Four brush shafts on each pool robot pass through its ABS side walls and would wear them out. Design the replaceable bearing between shaft and wall; we need 160,000 a year. Distances are along the axis from the outer face of the wall's boss.

- Wall hole: 22 mm at the face of the boss, which is 27 mm across there, narrowing inward by 0.7° a side, 33.5 mm deep. At the face is a keyway 3.2 mm wide and 3 mm deep, out to radius 15.
- Shaft: acetal, 16 mm at the face, with the same taper.
- The shaft's shoulder, 17.2 mm across, is 3 mm outside the face, and the roller's end 34.5 mm inside. Both turn, and both may lean on the bearing.
- Running: 150 rpm with 19 N from a gear. Standing: 100 N on a wheel 22 mm outside the face.
- Sandy pool water, no grease.

Running wet without grease points to a plain plastic sleeve. I mould it in acetal, stiff enough to hold its bore when pressed in.

Outside and bore taper alike, by the 0.7° that hole and shaft already have. The wall therefore stays about 2.9 mm thick, and the sleeve leaves its core easily. It is 0.06 mm larger than the hole, for a light press fit, and a 2.9 mm wide key stops it turning if that fit relaxes. The bore has 0.35 mm of play for fine sand.

A flange, 27 mm across and 2.5 mm thick, seats on the boss. With 36.5 mm overall length, it leaves 0.5 mm to the shoulder and 0.5 mm to the roller. The flange carries inward thrust to the boss. Outward thrust from the roller rests on the press fit alone, so push-out must be tested after that fit has relaxed.

The bore's mouth has no chamfer, because the shoulder is only 17.2 mm across. A chamfer of 0.6 mm would open the bore to 17.6 mm, and the shoulder would miss the flange's face, run in 0.7 mm and grind with its edge on the chamfer. The plain mouth is 16.4 mm across, so the shoulder bears on a ring 0.4 mm wide. The shaft's thin end needs no lead-in.

Mean pressure is 19 / (16 × 34) = 0.035 MPa at 0.13 m/s, which is light. Standing, the overhung wheel loads the bore's mouth most: if the sleeve alone held the shaft, with 100 × (22 + 34) / 36.5 = 153 N. Even on 5 mm of length that is 1.9 MPa, which acetal bears. Acetal on acetal wears faster than an unlike pair, so its life in sand is still to be tested.

CAD program (build123d, mm):

```python
"""Roller bushing. z runs outward along the axis from the robot's centre plane; the outer face of the wall's boss is at z = 165."""

import math
from build123d import *

DRAFT = 1
SLIGHT = 0.7
SOCKET_X = 165
ROLLER_BUSH = 22
ROLLER_SHAFT = 16
TUNNEL_X = 132


def lean(height, draft=DRAFT):
    return abs(height) * math.tan(math.radians(draft))


def level(x=0, y=0, z=0):
    return Plane((x, y, z), x_dir=(1, 0, 0), z_dir=(0, 0, 1))


def rounded(corners, z=0, grow=0):
    """An outline through anticlockwise corners (x, y) or (x, y, radius), moved outward by grow."""
    edges, spots = [], [Vector(c[0], c[1], z) for c in corners]
    ends = []
    for k, corner in enumerate(corners):
        come, go = (spots[k] - spots[k - 1]).normalized(), (spots[(k + 1) % len(spots)] - spots[k]).normalized()
        turn = math.atan2(come.cross(go).Z, come.dot(go))
        out = Vector(come.Y + go.Y, -come.X - go.X).normalized()
        spot = spots[k] + out * (grow / math.cos(turn / 2))
        radius = max(corner[2] + math.copysign(1, turn) * grow, 0.3) if corner[2:] and corner[2] else 0
        reach = radius * abs(math.tan(turn / 2))
        ends.append((spot - come * reach, spot - out * math.copysign(radius / math.cos(turn / 2) - radius, turn), spot + go * reach, radius))
    for before, (start, middle, end, radius) in zip(ends[-1:] + ends, ends):
        edges += [Edge.make_line(before[2], start)] + ([Edge.make_three_point_arc(start, middle, end)] if radius else [])
    return Wire(edges)


def oblong(size, radius=0):
    return [(s * size[0] / 2, t * size[1] / 2, radius) for s, t in ((1, -1), (1, 1), (-1, 1), (-1, -1))]


def prism(corners, start, end, at=Plane.XY, draft=0, grow=0):
    """An outline at start, drawn to end and narrowing by the draft."""
    clockwise = sum(a[0] * b[1] - a[1] * b[0] for a, b in zip(corners, corners[1:] + corners[:1])) < 0
    corners = corners[::-1] if clockwise else corners
    face, way = Face(rounded(corners, start, grow)), Vector(0, 0, end - start)
    if not draft:
        return at * Solid.extrude(face, way)
    return at * Solid.make_loft([face.outer_wire(), rounded(corners, end, grow - lean(end - start, draft))], ruled=True)


def pad(size, start, end, at=Plane.XY, radius=0, draft=DRAFT, grow=0):
    """A rib, block or pocket of that size at start, narrowing toward end."""
    return prism(oblong(size, radius), start, end, at, draft, grow)


d = ROLLER_BUSH
shaft = ROLLER_SHAFT
inner = TUNNEL_X - 1
seat = SOCKET_X

radius = lambda size, x: size / 2 + lean(x - inner, SLIGHT) - lean(seat - inner, SLIGHT)
outside, bore, outer = d + 0.06, shaft + 0.35, seat + 2.5
with BuildPart() as bush:
    with BuildSketch(Plane.XZ):
        Polygon((radius(bore, inner), inner), (radius(outside, inner) - 0.5, inner), (radius(outside, inner + 1), inner + 1), (outside / 2, seat), (d / 2 + 2.5, seat), (d / 2 + 2.5, outer),
                (radius(bore, outer), outer), align=None)  # no chamfer at the mouth, where the shaft's shoulder bears
    revolve(axis=Axis.Z)
    add(pad((2.8, 2.9), seat, seat - 2.7, level(d / 2 + 0.8, 0), draft=SLIGHT))  # key

result = bush.part
```
